- Encloses the gears and 24 V motor of a rotary evaporator's drive head and keeps fingers out. It must be flame-retardant.
- Datum: the housing's end face on the drive axis. Heights run toward the flask; angles run anticlockwise seen from there, with x at 0 and y at 90 degrees.
- Housing plate: 8 mm high, 44 mm radius round the drive axis and 22 mm round the motor's, which lies 50 mm out at 127 degrees.
- M4 threads in the housing's side: at 0 degrees, 17 mm high, and at 127 degrees, 4.2 mm high.
- Gear wheel: 82 mm across, from 44 to 51 mm high.
- A turning shaft, 33 mm across, comes out at the flask end. A hand ring on it starts at 57 mm.
- A housing arm, 8 mm high, leaves toward +y between x 14 and 44. A 5 mm cable leaves at 33 degrees, 12 mm high.
- Wiped with ethanol; no contact with the sample. 1,500 a year.

At 1,500 a year a mould pays, and PC-ABS V0 gives the flame-retardant shell round the motor. Acetone would mark it, which I accept because no sample passes here.

The cover is a cup with 2.5 mm walls and 1 degree of draft. Its outline follows the housing, with a lobe for the motor. At 56 mm long it stops 1 mm short of the hand ring. Inside, the gear wheel has 2.5 mm to the end wall and about 1 mm at the rounded corner.

All large openings lie along the mould's pull. The shaft's hole is 36 mm, so the gap round the shaft is 1.5 mm, too narrow for a finger. A notch in the open edge, 33 mm wide and 8.5 mm high, straddles the housing's arm, and a narrower step up to 17 mm lets the cable out.

Only the two 4.5 mm screw holes go in from the side. They are drilled afterwards, which saves two slides in the mould.

The part in CadQuery (millimetres):

```python
"""Head cover."""

import math
import cadquery as cq

DRAFT = 1
HEAD_R, HEAD_L, LOBE_R, HEAD_WALL = 47, 56, 25, 2.5
MODULE = 1
WHEEL_TEETH = 80
PINION_TEETH = 20
MOTOR_R = MODULE * (WHEEL_TEETH + PINION_TEETH) / 2
MOTOR_ANGLE = 127
PLATE_T = 8
LUG_X = 29
LUG_W = 28
SHAFT_THREAD = (33, 3)


def polar(r, angle):
    return r * math.cos(math.radians(angle)), r * math.sin(math.radians(angle))


MOTOR = polar(MOTOR_R, MOTOR_ANGLE)
COVER_SCREWS = [(0, HEAD_R, 17), (MOTOR_ANGLE, MOTOR_R + LOBE_R, 4.2)]  # angle, radius at the rim, height up the wall


def head_plan(inset):
    big, small = HEAD_R - inset, LOBE_R - inset
    turn = math.degrees(math.acos((HEAD_R - LOBE_R) / MOTOR_R))

    def lobe(a):
        x, y = polar(small, MOTOR_ANGLE + a)
        return MOTOR[0] + x, MOTOR[1] + y

    return (
        cq.Workplane("XY")
        .moveTo(*polar(big, MOTOR_ANGLE + turn))
        .threePointArc(polar(big, MOTOR_ANGLE + 180), polar(big, MOTOR_ANGLE - turn))
        .lineTo(*lobe(-turn))
        .threePointArc(lobe(0), lobe(turn))
        .close()
    )


def head_body(inset):
    return (
        head_plan(inset)
        .extrude(HEAD_L - inset, taper=DRAFT)
        .faces(">Z")
        .edges()
        .fillet(9 - inset)
    )


def cover_notches():
    """For the housing's arm (LUG) and the motor's cable."""
    notches = cq.Workplane("XY")
    for x, y, w, d, h in (LUG_X, 36, LUG_W + 5, 36, PLATE_T + 0.5), (40, 25, 16, 10, 17):
        notches = notches.union(
            cq.Workplane("XY").center(x, y).rect(w, d).extrude(h, taper=3 * DRAFT)
        )
    return notches


def cover_moulding():
    return (
        head_body(0)
        .cut(head_body(HEAD_WALL))
        .cut(cover_notches())
        .cut(cq.Workplane("XY").circle(SHAFT_THREAD[0] / 2 + 1.5).extrude(HEAD_L))
    )


def screw_hole(angle, r, z, d, depth):
    """Square to the drafted wall, from just outside it inward."""
    sin, cos = math.sin(math.radians(DRAFT)), math.cos(math.radians(DRAFT))
    mouth = cq.Plane(origin=(r - z * sin, 0, z * cos), xDir=(0, 1, 0), normal=(-cos, 0, -sin))
    return (
        cq.Workplane(mouth)
        .workplane(offset=-0.5)
        .circle(d / 2)
        .extrude(depth + 0.5)
        .rotate((0, 0, 0), (0, 0, 1), angle)
    )


cover = cover_moulding()
for angle, r, z in COVER_SCREWS:
    cover = cover.cut(screw_hole(angle, r, z, 4.5, HEAD_WALL + 2))

result = cover
```
